Ten a year, one per machine: the shaft that takes the tilt reducer's torque to both sides of the positioner, so that both sides move together.

Measure from its middle. The reducer's hollow shaft, bore 95 H7, 290 mm long, is centred there and has one keyway for a 25 × 14 key. At each end a gear coupling's hub, bore 95 H7, covers 482 to 578 and has two opposite keyways for 25 × 14 × 80 keys, centred at 529. The next shaft begins at 580 and must not be touched.

The reducer gives up to 13 kN m, half to each end, reversing. The shaft has to slide through the reducer by hand on the bench. The couplings accept small misalignment.

All three bores are 95 mm, so the shaft needs no steps. It is a length of peeled, tempered 42CrMo4 bar, sawn to 1,152 mm, keywayed, chamfered and ground to 94.98 mm so that it slides through. The ends stop 4 mm short of the next shafts.

Each half carries 6.5 kN m. Taken on the 77 mm left between opposite keyways, that is 73 MPa. Over the 337 mm between reducer and coupling it twists 0.2 degrees, the same both ways, so the two sides stay in step.

The reducer's single key carries all 13 kN m, so it is 280 mm long: 274 kN over 255 × 5 mm of hub is 215 MPa. At the couplings two keys share half the torque, at 249 MPa.

The model, in build123d:

```python
"""Cross shaft."""

from functools import cache
from build123d import *

SIDES = (1, -1)  # the shaft's two ends, or two opposite keyways
SHAFT_X = 580
COUPLING_X = 578
SEAT_X = 674
HUB_D = 95
KEY = (25, 14, 9, 5.6)
COUPLING_KEY_L = 80
REDUCER_KEY_L = 280
CROSS_L = 2 * (COUPLING_X - 2)
COUPLING_KEY_X = (SEAT_X - SHAFT_X) / 2 + SHAFT_X - COUPLING_X  # from the coupling's joint
SNUG = 0.02
LEAD_IN = 1


def key_seat(d, z, way=1):
    """The floor of a keyway in a shaft along z."""
    return Plane((way * (d / 2 - KEY[2]), 0, z), x_dir=(0, 0, 1), z_dir=(way, 0, 0))


def keyways(d, z, length, ways=SIDES):
    """Mills round-ended keyways into the shaft being built."""
    with BuildSketch(*(key_seat(d, z, way) for way in ways), mode=Mode.PRIVATE) as slots:
        SlotOverall(length, KEY[0])
    extrude(slots.sketch, 2 * KEY[1], mode=Mode.SUBTRACT)


CROSS_KEYS = [way * (COUPLING_X - COUPLING_KEY_X) for way in SIDES]


@cache
def make_cross_shaft():
    with BuildPart() as shaft:
        Cylinder((HUB_D - SNUG) / 2, CROSS_L)
        chamfer(shaft.edges().filter_by(GeomType.CIRCLE), LEAD_IN)
        for z in CROSS_KEYS:
            keyways(HUB_D, z, COUPLING_KEY_L)
        keyways(HUB_D, 0, REDUCER_KEY_L, [1])
    return shaft.part


result = make_cross_shaft()
```
